In each 200 A well of a cable junction, a connector insert is drawn down onto an aluminium contact by this part, which fitters must be able to replace from above through a 44.5 mm wide bore. The contact's face is the datum: below it runs a 3/8-16 thread, full to 20 mm, in an 8 mm hole drilled to 28 mm with a 118 degree point; above it the part must stand 12.7 mm proud with the same thread. The insert is tightened to 17 N m and may be pulled with 900 N; current normally crosses the faces, but a poor seat could send a 10 kA fault of ten cycles through this part. Make 4,000 a year.

A steel stud would hold the clamping force but heat badly if the faces ever seat poorly. Chromium copper, drawn and aged to 450 MPa yield, does both jobs. Tightening to 17 N m pulls with about 8.9 kN, or 200 MPa of tension at the thread root, and a full 10 kA fault through the solid section warms it by some 50 K.

The stud is 41 mm long. A 7 mm pin, 10 mm long, passes the incomplete threads and bottoms on the drill's point, so the hole's depth sets the 12.7 mm of projection and about 17 mm of thread engages.

It is turned from bar and threaded, with 45 degree leads at both ends of the thread. The 4 mm hexagon socket is broached 5 mm deep over a 4.1 mm pilot, so the broach cuts only the corners, and the pilot runs on to 6.5 mm to take the chips.

The part in CadQuery (millimetres):

```python
"""Well stud. Its pin bottoms in the well contact. It draws the insert onto the contact's face, which carries the current.

The origin is the middle of the pin's foot, 28.3 below the contact's face; Z points up, out of the well.
"""

import cadquery as cq
from math import cos, radians, tan

EDGE_BREAK = 0.5
UNC_3_8 = (9.525, 25.4 / 16)
DRILL_POINT = 118
STUD_L, STUD_PIN_D, STUD_PIN_L = 41, 7, 10
STUD_KEY, STUD_KEY_H, STUD_PILOT_D, STUD_PILOT_H = 4, 5, 4.1, 6.5


def drill_point(d):
    return d / 2 / tan(radians(DRILL_POINT / 2))


def hexagon(af, high):
    return cq.Workplane("XY").polygon(6, af / cos(radians(30))).extrude(high)


r, pin, pilot = UNC_3_8[0] / 2, STUD_PIN_D / 2, STUD_PILOT_D / 2
stud = (
    cq.Workplane("XZ")
    .polyline([(0, 0), (pin, 0), (pin, STUD_PIN_L), (r, STUD_PIN_L + r - pin), (r, STUD_L - r + pin), (pin, STUD_L),
               (0, STUD_L)])
    .close()
    .revolve(360, (0, 0, 0), (0, 1, 0))
)
pilot_hole = (
    cq.Workplane("XZ", origin=(0, 0, STUD_L))
    .polyline([(0, -STUD_PILOT_H - drill_point(STUD_PILOT_D)), (pilot, -STUD_PILOT_H), (pilot, -EDGE_BREAK),
               (pilot + EDGE_BREAK, 0), (0, 0)])
    .close()
    .revolve(360, (0, 0, 0), (0, 1, 0))
)

result = stud.cut(pilot_hole).cut(hexagon(STUD_KEY, -STUD_KEY_H).translate((0, 0, STUD_L)))
```
